A tile nipper's jaw and handle in one, this lever turns 25° on a fixed rivet and takes 300 N from the hand at x −140 and 1,909 N at its edge, sometimes on one corner only. Measured from the rivet axis (x to the jaw, y from the closing line to the jaw's back, z outward from the joint face), it meets a 6.94 mm journal, 6.05 mm long, under an 11.5 mm head; a 16 × 5 × 3 mm carbide tip with its edge at x 22, y 1, z −1 to 15; a spring coil of 7.0 mm bore at x −41; the opposing spring post, which stops it shut at y 0; and a soft sleeve from x −51 back. Fully open, it must stop on the opposing lever's flat, 11.2 mm out at 185° in a pocket 3.6 mm deep; 60,000 a year are wanted, for wet and dusty sites.

A slim handle, a flat joint and a jaw 16 mm wide in one strong piece suggest a drop forging. I use C45, hardened after milling and brazing, and painted. Draft is 5°, with 1 mm of stock on the joint face.

The plate is 6 mm thick at the rivet, which leaves 0.05 mm of end play on the 6.05 mm journal. Its 7 mm hole gives 0.06 mm of running play. The wall from hole to throat is only 3.6 mm, so I go no larger.

The bite is centred at z 7, only 4 mm from the plate's middle, but on the tip's outer corner, at z 15, it stands 12 mm off, and the twist reaches 1,909 × 12 = 22.9 N·m. Where the panel thins the neck to about 16 × 5.3 mm, this bends it sideways at 22,900 / (16 × 5.3² / 6) = 306 MPa. The same load, 22 mm out from the rivet, adds 42,000 / (5.3 × 16² / 6) = 186 MPa, and its direct pull 23 MPa: 515 MPa in all. Ordinary quenched and tempered C45 yields at about 490 MPa, which is too little, so I temper the lever to only 40 HRC, where it yields above 900 MPa. The jaw swells from 6 to 15 mm to back the whole tip.

On the joint side, a rib 3 mm high enters the 3.6 mm pocket, and its milled end is the opening stop. The spring post has a 7.2 mm root to hold the 7.0 mm coil, and a flat end at y 0 for the closing stop.

The model, in FreeCAD:

```python
"""Front lever."""

import FreeCAD as App
import Part
from FreeCAD import Vector
from math import cos, degrees, radians, sin, tan

X, Y, Z = Vector(1, 0, 0), Vector(0, 1, 0), Vector(0, 0, 1)
SHANK_Z, PLATE = 4.5, 6  # from the lap to the outer face, at the grip and at the rivet
DRAFT = 5
EDGE_R, BLEND_R = 0.8, 1.5
STOCK = 1  # left by the dies on the faces that are milled
RIM_X, NOSE_X, JAW_Y = -51, 22.5, 22
NOSE_R, NOSE_Y = 2, JAW_Y + 0.1
FORGED_NOSE_X = NOSE_X + 2 * STOCK
FAR, WIDE = FORGED_NOSE_X + 5, JAW_Y + 5  # cuts run out to here
SHANK_INSIDE, CROTCH = (-60, -8.4, 0), (-11.2, -0.8, 13)  # x, y, radius
OUTLINE = [(-60, -17.9, 0), (7.6, -12.2, 15.5), (7.6, 10.6, 5), (15.5, 10.6, 3.5), (18, 1, 2.5), (FORGED_NOSE_X, 1, 2.5),
           (FORGED_NOSE_X, JAW_Y, 0), (-3, JAW_Y, 16), CROTCH, SHANK_INSIDE]
RAMP_X, LAP_X, RAMP_R = -38, -24, 5
SWELL_X, SWELL_R = -10, 100  # the outer face rises gently from the ramp to here
JAW_X, JAW_RUN, JAW_Z, JAW_R = 11.5, 6, 15, 9.5
SHOULDER_ANGLE, SHOULDER_AT = 36, 15  # the lap's end toward the jaw, which stands clear of the other lever
SHOULDER_R, ROOT_R = 5, 0.5  # a wide cove under the shoulder, where the neck is most stressed, and the other milled roots
PANEL = [(-4.4, 9, 1.2), (4.6, 7.4, 2), (6, 12, 3), (9.6, 13.6, 1.5), (9.6, 19.2, 3), (-1.2, 19.2, 10)]
PANEL_DEPTH, PANEL_DRAFT = 0.7, 35
STOP_ANGLE, STOP_AT = 5, 11.2  # from the rivet
RIB_X, RIB_Y, RIB_H = (-35, -9.5), (-12.7, -6.5), 3
POST_X, POST_D, POST_END_D, POST_H, POST_R = -41, 7.2, 5.5, 6.2, 2.5  # as forged: tapered, and rounded so that a coil slides off the end
SHANK = (Vector(*CROTCH[:2]) - Vector(*SHANK_INSIDE[:2])).normalize()
POST = Vector(*CROTCH[:2]) + SHANK * ((POST_X - CROTCH[0]) / SHANK.x)
HANDLE = [(-65, -14.1, 8.9, 8.2, 1.9), (-79, -16, 8.5, 8, 2.3), (-93, -17.6, 8.4, 7.9, 2.6), (-107, -17.5, 8.4, 7.8, 2.7),
          (-121, -15.7, 8.2, 7.8, 2.8), (-135, -13.8, 7.9, 7.8, 2.9), (-149, -13.6, 7.8, 7.8, 3), (-163, -15.5, 7.8, 7.8, 3.1)]
HANDLE_END = [(-165, -15.8, 7, 7, 2.9), (-167, -15.6, 4.6, 4.6, 1.9), (-168.3, -15.3, 2, 2, 0.8)]
GAP = 2  # between the edges when closed
TIP_T, TIP_H, TIP_L = 3, 5, JAW_Z + STOCK
BACK_BEVEL = (0.5, 1.5)
BRAZE = 0.05
EDGE_X, EDGE_Y = NOSE_X - BACK_BEVEL[0], GAP / 2
SEAT_X, SEAT_Y = NOSE_X - TIP_T - BRAZE, EDGE_Y + TIP_H + BRAZE
BEVEL_Y = SEAT_Y + 1  # the tip's 45 degree bevel runs on through the steel to here
BEVEL_X = EDGE_X - (BEVEL_Y - EDGE_Y)
BORE_D = 7
SINK = 0.2


def corner_arcs(corners, origin=Vector(), x_dir=X, y_dir=Y):
    """The start, middle and end of the arc at each corner (x, y, radius). At a sharp corner they coincide."""
    points = [origin + x_dir * x + y_dir * y for x, y, _ in corners]
    arcs = []
    for i, (_, _, radius) in enumerate(corners):
        corner = points[i]
        back = (points[i - 1] - corner).normalize()
        ahead = (points[(i + 1) % len(points)] - corner).normalize()
        half = back.getAngle(ahead) / 2
        reach = radius / tan(half)
        middle = corner + (back + ahead).normalize() * (radius / sin(half) - radius)
        arcs.append((corner + back * reach, middle, corner + ahead * reach))
    return arcs


def rounded(corners, origin=Vector(), x_dir=X, y_dir=Y):
    """A face with the corners (x, y, radius), on the plane of two directions."""
    arcs = corner_arcs(corners, origin, x_dir, y_dir)
    edges = []
    for i, (start, middle, end) in enumerate(arcs):
        if corners[i][2]:
            edges.append(Part.Arc(start, middle, end).toShape())
        edges.append(Part.LineSegment(end, arcs[(i + 1) % len(arcs)][0]).toShape())
    return Part.Face(Part.Wire(edges))


def tapered(corners, height, taper, z=0):
    """A solid on counterclockwise corners (x, y, radius) at z, that narrows toward its height."""
    inset = abs(height) * tan(radians(taper))
    count = len(corners)
    points = [Vector(x, y, 0) for x, y, _ in corners]
    end_corners = []
    for i, (_, _, radius) in enumerate(corners):
        back = (points[i] - points[i - 1]).normalize()
        ahead = (points[(i + 1) % count] - points[i]).normalize()
        p = points[i] + Z.cross(back + ahead) * (inset / (1 + back.dot(ahead)))
        if radius:
            radius += -inset if back.cross(ahead).z > 0 else inset
        end_corners.append((p.x, p.y, radius))

    base, top = Z * z, Z * (z + height)
    near, far = corner_arcs(corners, base), corner_arcs(end_corners, top)
    faces = [rounded(corners, base), rounded(end_corners, top)]
    for i in range(count):
        k = (i + 1) % count
        if corners[i][2]:
            center = Part.Circle(*near[i]).Center
            u, v = near[i][0] - center, near[i][2] - center
            slant = Part.makeLine(near[i][0], far[i][0])
            faces.append(slant.revolve(center, u.cross(v), degrees(u.getAngle(v))))
        faces.append(Part.Face(Part.makePolygon([near[i][2], near[k][0], far[k][0], far[i][2], near[i][2]])))
    return Part.makeSolid(Part.Shell(faces))


def section(x, y, width, thick, radius, draft):
    """A rounded section across the handle, drafted both ways from the parting."""
    side, z = width / 2, thick / 2
    top = side - z * tan(radians(draft))
    corners = [(side, 0, 0), (top, z, radius), (-top, z, radius), (-side, 0, 0), (-top, -z, radius), (top, -z, radius)]
    return rounded(corners, Vector(x, y, 0), Y, Z).OuterWire


def is_crease(edge, part):
    """Whether an edge of a part is sharp. Its parting line is not."""
    middle = edge.valueAt((edge.FirstParameter + edge.LastParameter) / 2)
    normals = [face.normalAt(*face.Surface.parameter(middle)) for face in part.ancestorsOfType(edge, Part.Face)]
    return normals[0].getAngle(normals[-1]) > radians(3 * DRAFT)


def nearest_edge(shape, point):
    """The edge of a shape whose middle is nearest to a point."""
    return min(shape.Edges, key=lambda edge: edge.CenterOfMass.distanceToPoint(point))


def wall(angle, distance):
    """An upright plane that faces away from the rivet: its origin, its normal and the direction along it, clockwise."""
    normal = Vector(cos(radians(angle)), sin(radians(angle)), 0)
    return normal * distance, normal, normal.cross(Z)


def lap_end():
    """The corners of the lap's end toward the handle. It goes round the rib."""
    origin, _, along = wall(180 + STOP_ANGLE, STOP_AT)
    rib = [origin + along * ((y - origin.y) / along.y) for y in (-JAW_Y, RIB_Y[1] + STOCK)]
    return rib + [Vector(LAP_X, 0, 0)]


def make_forging():
    """The lever as forged. Its jaw stands out away from the lap."""
    jaw = [(JAW_X, PLATE, BLEND_R), (JAW_X + JAW_RUN, JAW_Z, 0), (FAR, JAW_Z, 0)]
    lap = [(FAR, -STOCK, 0), (LAP_X, -STOCK, RAMP_R), (RAMP_X, -SHANK_Z, RAMP_R), (RIM_X, -SHANK_Z, 0)]
    swell = [(RIM_X, SHANK_Z, 0), (RAMP_X, SHANK_Z, SWELL_R), (SWELL_X, PLATE, SWELL_R)]
    side_view = rounded(swell + jaw + lap, Vector(0, WIDE, 0), X, Z).extrude(Vector(0, -2 * WIDE, 0))

    # Head and shank: the drafted outline, cut to the side view
    lever = tapered(OUTLINE, JAW_Z, DRAFT).fuse(tapered(OUTLINE, -JAW_Z, DRAFT)).common(side_view)

    # The jaw's rounded back, and the die's corner radii
    jaw_top = max(lever.Faces, key=lambda face: face.CenterOfMass.z)
    lever = lever.makeFillet(JAW_R, [max(jaw_top.Edges, key=lambda edge: edge.CenterOfMass.y)])
    creases = [edge for edge in lever.Edges if edge.CenterOfMass.x > RIM_X + 1 and is_crease(edge, lever)]
    lever = lever.makeFillet(EDGE_R, creases)

    # Handle and spring post
    for rows in (HANDLE, HANDLE_END):
        end_face = min(lever.Faces, key=lambda face: face.CenterOfMass.x)
        wires = [end_face.OuterWire] + [section(*row, DRAFT) for row in rows]
        lever = lever.fuse(Part.makeLoft(wires, True, False, False, 8))
    post = [(0, -1, 0), (POST_D / 2, -1, 0), (POST_D / 2, 0, 0), (POST_END_D / 2, POST_H - POST_D / 2 * tan(radians(DRAFT)), POST_R), (0, POST_H, 0)]
    post_dir = Z.cross(SHANK)
    lever = lever.fuse(rounded(post, POST, SHANK, post_dir).revolve(POST, post_dir, 360))

    # The sunk panel, and the stop's rib
    panel = tapered(PANEL, -PANEL_DEPTH, PANEL_DRAFT, PLATE)
    rib = tapered([(RIB_X[i], RIB_Y[k], BLEND_R) for i, k in ((0, 0), (1, 0), (1, 1), (0, 1))], -RIB_H, DRAFT)
    rib = rib.makeFillet(EDGE_R, min(rib.Faces, key=lambda face: face.CenterOfMass.z).Edges)
    return lever.cut(panel).fuse(rib)


# The milled lap
end = lap_end()
shoulder, shoulder_normal, shoulder_along = wall(SHOULDER_ANGLE, SHOULDER_AT)
lap_corners = end + [Vector(LAP_X, WIDE, 0), Vector(FAR, WIDE, 0), Vector(FAR, -JAW_Y, 0)]
lap = Part.Face(Part.makePolygon(lap_corners + lap_corners[:1])).extrude(Vector(0, 0, -JAW_Z))
beyond = rounded(
    [(-3 * WIDE, -3 * WIDE, 0), (3 * WIDE, -3 * WIDE, 0), (3 * WIDE, 3 * WIDE, 0), (-3 * WIDE, 3 * WIDE, 0)],
    shoulder, Z, shoulder_along,
).extrude(shoulder_normal * (2 * WIDE))
lap = lap.cut(beyond)
lap = lap.makeFillet(SHOULDER_R, [nearest_edge(lap, shoulder)])
roots = [nearest_edge(lap, (a + b) * 0.5) for a, b in zip(end, end[1:])]
lap = lap.makeFillet(ROOT_R, roots)

# The rivet's bore, sunk at both faces
bore_profile = [(0, -SINK), (BORE_D / 2 + 2 * SINK, -SINK), (BORE_D / 2, SINK),
                (BORE_D / 2, PLATE - SINK), (BORE_D / 2 + 2 * SINK, PLATE + SINK), (0, PLATE + SINK), (0, -SINK)]
bore = Part.Face(Part.makePolygon([Vector(x, 0, z) for x, z in bore_profile])).revolve(Vector(), Z, 360)

# The post's end, and the jaw's nose with the seat of its tip
post_end = Part.makeBox(2 * POST_D, 2 * STOCK, 2 * TIP_L, Vector(POST_X - POST_D, 0, -TIP_L))
nose = rounded(
    [(BEVEL_X, 0, 0), (FAR, 0, 0), (FAR, FAR, 0), (JAW_X, FAR, 0), (JAW_X, NOSE_Y, 0), (NOSE_X, NOSE_Y, NOSE_R),
     (NOSE_X, SEAT_Y, 0), (SEAT_X, SEAT_Y, ROOT_R), (SEAT_X, EDGE_Y + EDGE_X - SEAT_X, 0), (BEVEL_X, BEVEL_Y, 0)],
    Vector(0, 0, -TIP_L),
).extrude(Vector(0, 0, 2 * TIP_L))

result = make_forging().cut(lap).cut(bore).cut(post_end).cut(nose)
Part.show(result)
```
